One skid stands under each side of a 50 kg spraying drone, so 800 are needed a year. It must survive a level landing at three times full weight, up to 400 N a leg.

The skid lies in a plane that leans out 21°. The datum is midway between its two holders, at the frame's underside; y runs lengthwise and d down the plane.

- Holders: 18.15 mm bores along d at y = ±130 mm, open from d = 36 up to d = 7, with 4.5 mm cross holes along y at d = 26.
- A 42 mm long clamp for 18 mm tube grips the rear leg at y = 248, d = 216, at 37° to d.
- Foam hoses, 17 mm bore and 28 mm outside, cover the parts that touch the ground.
- The tank's base hangs 277 mm vertically below the datum and needs 50 mm of clearance.
- Ground contacts at least 380 mm apart lengthwise.
- Uneven, wet ground.

Holders and clamp call for 18 mm tube, so one length can form both legs and the runner without a joint. It is 6061 with a 2 mm wall, bent soft and then aged to T6, because the foot bends are too sharp for hardened tube. All six bends lie in one plane and share a 65 mm radius, so one former makes them.

The feet touch down 428 mm apart. Between them the runner rises 48 mm, which keeps the skid on two points on uneven ground. The tank clears the floor by 57 mm.

On landing, the foot lies 110 mm outboard and 84 mm lengthwise of the holder's mouth, 138 mm in all. 400 N then makes 55 N m, and 363 mm³ of section modulus gives 153 MPa, against a yield of about 240. The cross holes are drilled in a jig after bending, so bending errors don't shift them.

The part in FreeCAD (millimetres):

```python
"""Skid."""

import math
import FreeCAD as App
import Part
from FreeCAD import Vector


def sin(degrees):
    return math.sin(math.radians(degrees))


def cos(degrees):
    return math.cos(math.radians(degrees))


CLEAR = {3: 3.4, 4: 4.5, 5: 5.5}  # clearance holes for metric screws
RAIL_BOLTS = (110, 150)
LEG_D = 18
LEG_WALL = 2
LEG_BEND_R = 65
LEG_Y = sum(RAIL_BOLTS) / 2
LEG_TOP = 7
LEG_STUB = 30
LEG_SPLAY, LEG_L, SKID_RISE, SKID_RISE_L = 37, 204, 30, 67
FOOT_BEND = LEG_SPLAY + 90 + SKID_RISE
KNEE = (LEG_Y + LEG_BEND_R * (1 - cos(LEG_SPLAY)), LEG_TOP + LEG_STUB + LEG_BEND_R * sin(LEG_SPLAY))
FOOT = (KNEE[0] + LEG_L * sin(LEG_SPLAY) - LEG_BEND_R * cos(LEG_SPLAY), KNEE[1] + LEG_L * cos(LEG_SPLAY) + LEG_BEND_R * sin(LEG_SPLAY))
SKID_MIDDLE = 2 * (FOOT[0] - 2 * LEG_BEND_R * sin(SKID_RISE) - SKID_RISE_L * cos(SKID_RISE))
MOUNT_BOLT = 26


def skid_bends():
    """From the rear end to the front one: each straight, and the bend after it (positive turns toward the middle)."""
    half = [(LEG_STUB, -LEG_SPLAY), (LEG_L, FOOT_BEND), (SKID_RISE_L, -SKID_RISE)]
    return half + [(SKID_MIDDLE, -SKID_RISE), (SKID_RISE_L, FOOT_BEND), (LEG_L, -LEG_SPLAY), (LEG_STUB, 0)]


def polar(length, heading):
    """A step in the YZ plane, its heading measured from +y toward +z."""
    return Vector(0, length * cos(heading), length * sin(heading))


def bent_tube(start, heading, bends, d, wall):
    """A tube bent in the YZ plane, its first straight along z; positive bends turn clockwise."""
    origin = start
    edges = []
    for straight, angle in bends:
        end = start + polar(straight, heading)
        edges.append(Part.LineSegment(start, end).toShape())
        start = end
        if angle:
            # chords to the middle and to the end of the bend
            middle = start + polar(2 * LEG_BEND_R * sin(abs(angle) / 4), heading - angle / 4)
            end = start + polar(2 * LEG_BEND_R * sin(abs(angle) / 2), heading - angle / 2)
            edges.append(Part.Arc(start, middle, end).toShape())
            start = end
            heading -= angle
    path = Part.Wire(edges)

    def rod(radius):
        profile = Part.Wire([Part.makeCircle(radius, origin, Vector(0, 0, 1))])
        return path.makePipeShell([profile], True, False)

    return rod(d / 2).cut(rod(d / 2 - wall))


skid = bent_tube(Vector(0, LEG_Y, -LEG_TOP), -90, skid_bends(), LEG_D, LEG_WALL)
reach = LEG_Y + LEG_D
bolt_hole = Part.makeCylinder(CLEAR[4] / 2, 2 * reach, Vector(0, -reach, -MOUNT_BOLT), Vector(0, 1, 0))

result = skid.cut(bolt_hole)
Part.show(result)
```
